- Holds the section of a long box beam square where a carriage hangs on its front wall.
- Datum: centre of the beam's bore, which is 376 deep and 576 high with 12 mm corner radii.
- Two guide rails run along the front wall at z = ±230.
- The carriage pulls the upper rail and pushes the lower one with 6 kN each, through blocks 430 apart.
- Ribs stand 400 apart, and some lie almost 2 m from an open end.
- Cables and hoses run along inside the beam.
- 360 a year.

Deep inside the tube no torch can reach, so the rib is fixed by plug welds through holes in the beam's walls. That asks for edges close to the wall and a plate that still slides in.

It is 10 mm S235, laser-cut to the measured bore, since a rolled tube of this size can be off by more than the play; at nominal size that makes 374.5 × 573. It lies against the front wall, where the rails load it, and has 1.5 mm of play at the back, top and bottom. Corner radii of 15 clear the tube's 12.

The window is 280 × 440 with 40 mm corners. Its half height of 220 stays inside the rails' 230, so each rail has a solid leg, 66 mm high, behind it. If a rib takes half of the 6 kN, the pull alone puts 3,000 / 660 = 4.5 MPa on that leg. Racking bends the frame harder: even if it took the whole couple of 3,000 × 460 = 1.38 kN m, each corner would get a quarter, 345 N m, and the slimmer upright, 46.5 × 10, would see 345,000 / 3,604 = 96 MPa, well under the 235 of S235. The cables and hoses have the window to themselves.

CAD program (build123d, mm):

```python
"""Bridge rib, drawn flat: the origin is the centre of the beam's bore, x points to the beam's back, y up (the brief's z) and z along the beam."""

from build123d import *

RIB_PLAY = 1.5
RIB_T = 10
BRIDGE_TUBE = (400, 600, 12)


def slab(w, h, z0, z1, at=Pos(), r=0, mode=Mode.ADD):
    with BuildSketch(*[Plane(a * Pos(0, 0, z0)) for a in (at if isinstance(at, list) else [at])], mode=Mode.PRIVATE) as outline:
        RectangleRounded(w, h, r) if r else Rectangle(w, h)
    extrude(outline.sketch.faces(), z1 - z0, mode=mode)


def tube_plate(section, z0, z1):
    w, h, wall = section
    slab(w - 2 * wall - RIB_PLAY, h - 2 * (wall + RIB_PLAY), z0, z1, Pos(-RIB_PLAY / 2, 0), r=wall + 2 * RIB_PLAY)


def rib(section, window):
    tube_plate(section, -RIB_T / 2, RIB_T / 2)
    slab(*window, -RIB_T, RIB_T, r=40, mode=Mode.SUBTRACT)


with BuildPart() as piece:
    rib(BRIDGE_TUBE, (280, 440))

result = piece.part
```
